Seal between the encoder chamber of a servo motor and its removable rear cover; 20,000 a year.

- It lies in a groove in the cover, 2 mm wide and 1.5 mm deep. The flat rim of the chamber closes the groove metal to metal.
- The groove's centre line is a closed loop. From the shaft axis it runs at y 43 mm across the top, y −46.8 mm at the bottom and x about ±44 to ±48 mm at the sides.
- It turns inward round the screws: 4.75 mm from the axes at x ±28, y ±41 mm, and 4 mm from those at x ±41, y 28 and x ±42, y −27 mm.
- Squeeze between 10 and 30%.
- The fitter holds the cover upright while he puts it on. The seal must not drop out of the groove.
- Splashing water outside, and a casing that may pass 100 °C for long periods.

A loop that winds round eight screws won't stay in place if it is cut from straight cord, so I mould it to the groove's own line. FKM keeps its spring at over 100 °C, where nitrile would harden.

The section is 1.2 mm wide and 1.9 mm high. Closing the joint presses it to 1.5 mm, which is 21% of squeeze. Rubber bulges sideways but doesn't shrink: its 2.3 mm² has to fit into a groove of 3 mm², and it does, with a quarter of the groove to spare.

A strip that narrow would fall out of a 2 mm groove. Fourteen round nibs along the loop, 2.2 mm across, pinch lightly between the groove's walls and hold it there. They are 1.2 mm high, less than the groove's depth. Across the middle of a nib the rubber is 3.5 mm², more than the groove's 3 mm², so some of it has to move along the groove. A nib adds 1.6 mm³ to the strip, and the groove has 0.7 mm³ to spare on each millimetre of its length: a little over 2 mm of groove takes it up, so the nibs don't keep the joint from closing. The straight sides allow a simple two-part mould.

The part in build123d (millimetres):

```python
"""Cover gasket."""

from math import cos, radians, tan
from build123d import *

FRAME = 100
MOUNT_CIRCLE = 115
HALF = FRAME / 2
MOUNT_XY = MOUNT_CIRCLE / 2 * cos(radians(45))
BULGE_R, SIDE_LEAN, LOBE, HOLLOW_R, TOP_FLAT = 51, 11.5, 31.5, 7, 27
LABEL_X = 49.4
PAD_Y = 49.5
CORE_DRAFT = 2
SHIELD_WALL, PAD_WALL = 4.2, 7.5
GASKET_W = 1.2
GASKET_T = 1.9
GROOVE_W = 2
GROOVE_DEPTH = 1.5
NIBS, NIB_D = 14, 2.2  # they keep the gasket in its groove
TIE_X = 28
TIE_Y = 41
TIES = [(i * TIE_X, j * TIE_Y) for i, j in ((1, 1), (-1, 1), (-1, -1), (1, -1))]
COVER_SCREWS = [(way * x, y) for x, y in ((TIE_Y, TIE_X), (42, -27)) for way in (1, -1)]  # the cover fits one way only
CUT = Mode.SUBTRACT


def shape(points):
    """A face through the points, with the corners that have a radius rounded."""
    with BuildSketch() as face:
        Polygon(*[p[:2] for p in points], align=None)
        for p in points:
            if len(p) > 2:
                fillet(face.vertices().sort_by_distance((*p[:2], 0))[0], p[2])
    return face.sketch


def back(z):
    return Plane.XY.offset(z)


def bosses(z, places, d, top, taper=CORE_DRAFT):
    with BuildSketch(back(z)) as circles:
        with Locations(*places):
            Circle(d / 2)
    extrude(circles.sketch, top - z, taper=taper)


def outline(pad=None):
    """The casing: flat top, bulged sides, corners hollowed for the mounting screws. pad, 0 to 1, raises the label flats."""
    apex, lean, wall = BULGE_R / cos(radians(SIDE_LEAN)), tan(radians(SIDE_LEAN)), MOUNT_XY - HOLLOW_R
    side = apex - LOBE * lean
    low = side + (pad or 0) * (LABEL_X - side)
    right = [((apex - HALF) / lean, -HALF), (LOBE, -side), (wall, 2 - side), (wall, -wall, HOLLOW_R), (low - 2, -wall), (low, -LOBE),
             *([] if pad is None else [(LABEL_X, -12.5)]),
             (apex, 0, BULGE_R), (side, LOBE), (side - 2, wall), (wall, wall, HOLLOW_R), (wall, side - 0.5), (TOP_FLAT, HALF)]
    return right + [(-x, *rest) for x, *rest in reversed(right)]


def inset(face, amount):
    return offset(face, -amount, kind=Kind.INTERSECTION, mode=Mode.PRIVATE)


def chamber():
    """The mouth of the encoder chamber: an even wall, with a boss at each screw."""
    with BuildSketch() as mouth:
        add(inset(shape(outline(1)), SHIELD_WALL))
        split(bisect_by=Plane.XZ.offset(PAD_WALL - PAD_Y))
        for places, d in ((TIES, 11.5), (COVER_SCREWS, 10)):
            with Locations(*places):
                Circle(d / 2, mode=CUT)
        fillet([v for v in mouth.vertices() if min(abs(v.X), abs(v.Y)) > 20], 1.5)
    return mouth.sketch


def seal_path(width):
    """A band round the chamber that passes inside all the screws."""
    with BuildSketch() as band:
        add(inset(chamber(), -(GROOVE_W + width) / 2))
        add(inset(chamber(), -(GROOVE_W - width) / 2), mode=CUT)
    return band.sketch


line = inset(chamber(), -GROOVE_W / 2).wire()
with BuildPart() as gasket:
    extrude(seal_path(GASKET_W), GASKET_T)
    bosses(0, [line @ ((k + 0.5) / NIBS) for k in range(NIBS)], NIB_D, GROOVE_DEPTH - 0.3, 0)

result = gasket.part
```
